This is the fixed half of a robot's control cabinet; a removable hood closes it. It hangs on the front face of the beam, which is 114 mm high, and must stay below the beam's top. Loaded, it weighs about 23 kg.

Datum is the middle of the rear lower edge. A cable tray starts 454 mm to the right, and a flat bundle, about 70 x 23 mm, leaves towards it 60 mm out from the beam and 22 mm up. The press socket goes in the left end: cut-out 74 x 48 mm, screws on 92 x 42 mm. The main switch needs a 22 mm hole in front and must stay put when the hood comes off. The pendant's socket, M25, goes in the right end, and two M25 cable glands go in the floor near it. M5 earth screws pass through the floor and the rear wall. Inside are three drives of 190 x 130 mm, other units up to 85 mm tall and an 80 mm fan. Fitters need to reach all of it from the front. 400 a year.

Reach from the front decides the shape: a tray with a full rear wall, two end walls and a front lip only 18 mm high. The hood brings the rest of the front. One raised panel, 94 mm wide and 76 mm high, keeps the main switch on the fixed half.

It is 1.9 mm DC01, laser-cut, bent and powder-coated, 884 x 354 x 102 mm. The load hangs about 177 mm out, so the moment is 226 N x 0.177 m = 40 N m. The rear wall has two holes 83 mm up. These alone are not enough: the tub's corners are open, so the end walls don't help the rear wall. Even if its whole length shared the moment, it would turn by 40,000 x 83 / (3 x 210,000 x 498) = 0.011 rad, and the front would sag by 3 to 4 mm; with two screws near the middle it sags more. So there are four more holes near its ends, for steel angles that are welded to the end walls and must tie them to the beam before the cabinet is loaded.

Units screw into M4 clinch nuts, because 1.9 mm is too thin to tap. Slots under the fan let air in at the right, and 30 slots let it out at the far end.

The model, in CadQuery:

```python
"""Cabinet tub."""

import math
import cadquery as cq

SHEET_HEAVY = 1.9
BEND_R = 2
CLEAR = {5: 5.5, 6: 6.6}
CLINCH_HOLE = 5.4  # for self-clinching nuts M4
EAST, WEST, BACK, FRONT, UP = (1, 0, 0), (-1, 0, 0), (0, 1, 0), (0, -1, 0), (0, 0, 1)
CABINET_L, CABINET_D, CABINET_H = 884, 354, 102
CABINET_LIP = 18
CABINET_BOLTS = [(x, 83) for x in (-140, 140)]
CORNER_Z = 69
CORNER_BOLT = 22
CORNER_BOLT_PITCH = 28
HOOD_SCREWS = [(y, 87) for y in (-120, -250)]
MAIN_SWITCH, HOOD_FRONT_SCREW = (376, 44), (332, 28)
SWITCH_PANEL = (318, 412, 76)
PRESS_SOCKET = (-285, 40)
PRESS_SCREWS = (92, 42)
PRESS_CUTOUT = (74, 48)
PENDANT_SOCKET = (-180, 52)
CABLE_WINDOW = (-60, 22, 88, 28)
TUB_EARTH = (343, -158)
BEAM_EARTH = (350, 70)
CABINET_GLANDS = [(380, -130), (380, -185)]
FAN = (392, -250)
FAN_SCREW_PITCH = 71.5
VENTS = [(-415, -210), (-257, -210)]
GLAND_HOLE = 25.5
UNITS = {"Servo drive": (190, 130, 70), "Power supply": (110, 60, 85), "Mains filter": (110, 50, 55), "Controller": (110, 90, 45),
         "Circuit breaker": (85, 54, 70), "Contactor": (70, 45, 80), "Safety relay": (95, 23, 80), "Brake resistor": (160, 30, 60),
         "Area relay": (95, 23, 80), "Press interface": (110, 90, 50)}
EAR = 14
CABINET_UNITS = {"Servo drive": [(-20, -205, 90), (120, -205, 90), (260, -205, 90)], "Power supply": [(-160, -315, 0)], "Mains filter": [(-335, -315, 0)],
                 "Controller": [(-160, -225, 0)], "Circuit breaker": [(-395, -67, 90)], "Contactor": [(-190, -62, 90), (-135, -62, 90)],
                 "Safety relay": [(-170, -148, 0)], "Brake resistor": [(130, -335, 0)], "Area relay": [(-238, -72, 90)], "Press interface": [(-310, -80, 90)]}  # x, y, turn
BOARD_HOLES = (92, 62)
CABINET_BOARD = (-335, -215)


def grid(length, width, x=0, y=0):
    return [(x + i * length / 2, y + j * width / 2) for i in (-1, 1) for j in (-1, 1)]


def flange(at, out, width, leg, t):
    """A bend and its upright leg. `at` is the middle of the line where the bend starts, on its hollow side."""
    inner, outer, s = BEND_R, BEND_R + t, math.sqrt(0.5)
    plane = cq.Plane(at, out, cq.Vector(out).cross(cq.Vector(UP)))
    return (
        cq.Workplane(plane)
        .moveTo(0, 0)
        .threePointArc((inner * s, inner - inner * s), (inner, inner))
        .vLine(leg)
        .hLine(t)
        .vLineTo(inner)
        .threePointArc((outer * s, inner - outer * s), (0, -t))
        .close()
        .extrude(width / 2, both=True)
    )


def unit_holes(table):
    holes = []
    for name, places in table.items():
        reach = (UNITS[name][0] + EAR) / 2
        for x, y, turn in places:
            a = math.radians(turn)
            holes += [(x + side * reach * math.cos(a), y + side * reach * math.sin(a)) for side in (-1, 1)]
    return holes


t, edge = SHEET_HEAVY, SHEET_HEAVY + BEND_R
half, middle = CABINET_L / 2 - edge, -CABINET_D / 2

# floor and walls
tub = (
    cq.Workplane("XY", origin=(0, middle, 0))
    .box(2 * half, CABINET_D - 2 * edge, t, centered=(True, True, False))
    .union(flange((0, -edge, t), BACK, 2 * half - 4, CABINET_H - edge, t))
    .union(flange((0, edge - CABINET_D, t), FRONT, 2 * half - 4, CABINET_LIP - edge, t))
)
x0, x1, top = SWITCH_PANEL
tub = tub.union(
    cq.Workplane("XY", origin=(x0, -CABINET_D, CABINET_LIP))
    .box(x1 - x0, t, top - CABINET_LIP, centered=False)
)
for side, out in ((-1, WEST), (1, EAST)):
    tub = tub.union(
        flange((side * half, middle, t), out, CABINET_D - 2 * edge - 4, CABINET_H - edge - BEND_R, t)
    )

# back wall
corner_bolts = grid(CABINET_L - 2 * (t + CORNER_BOLT), CORNER_BOLT_PITCH, 0, CORNER_Z)
tub = tub.cut(
    cq.Workplane("XZ")
    .pushPoints(CABINET_BOLTS + corner_bolts).circle(CLEAR[6] / 2)
    .pushPoints([BEAM_EARTH]).circle(CLEAR[5] / 2)
    .extrude(t)
)

# front
tub = tub.cut(
    cq.Workplane("XZ", origin=(0, t - CABINET_D, 0))
    .pushPoints([HOOD_FRONT_SCREW]).circle(CLINCH_HOLE / 2)
    .pushPoints([MAIN_SWITCH]).circle(22.5 / 2)
    .extrude(t)
)

# press end
tub = tub.cut(
    cq.Workplane("YZ", origin=(-CABINET_L / 2, 0, 0))
    .pushPoints(HOOD_SCREWS + grid(*PRESS_SCREWS, *PRESS_SOCKET)).circle(CLINCH_HOLE / 2)
    .extrude(t)
)
tub = tub.cut(
    cq.Workplane("YZ", origin=(-CABINET_L / 2, *PRESS_SOCKET))
    .rect(*PRESS_CUTOUT)
    .extrude(t)
    .edges("|X").fillet(3)
)

# pendant end
tub = tub.cut(
    cq.Workplane("YZ", origin=(CABINET_L / 2 - t, 0, 0))
    .pushPoints(HOOD_SCREWS).circle(CLINCH_HOLE / 2)
    .pushPoints([PENDANT_SOCKET]).circle(GLAND_HOLE / 2)
    .extrude(t)
)
y, z, width, height = CABLE_WINDOW
tub = tub.cut(
    cq.Workplane("YZ", origin=(CABINET_L / 2 - t, y, z))
    .rect(width, height)
    .extrude(t)
    .edges("|X").fillet(6)
)

# floor
fan_screws = grid(FAN_SCREW_PITCH, FAN_SCREW_PITCH, *FAN)
tub = tub.cut(
    cq.Workplane("XY")
    .pushPoints(fan_screws + unit_holes(CABINET_UNITS)).circle(CLINCH_HOLE / 2)
    .pushPoints(CABINET_GLANDS).circle(GLAND_HOLE / 2)
    .pushPoints(grid(*BOARD_HOLES, *CABINET_BOARD)).circle(4.2 / 2)
    .pushPoints([TUB_EARTH]).circle(CLEAR[5] / 2)
    .extrude(t)
)

# air comes in under the fan and leaves at the far end
tub = tub.cut(
    cq.Workplane("XY", origin=(*FAN, 0))
    .rarray(8, 8, 8, 1)
    .slot2D(58, 5, 90)
    .extrude(t)
)
for vent in VENTS:
    tub = tub.cut(
        cq.Workplane("XY", origin=(*vent, 0))
        .rarray(9, 9, 1, 15)
        .slot2D(26, 5)
        .extrude(t)
    )

result = tub
```
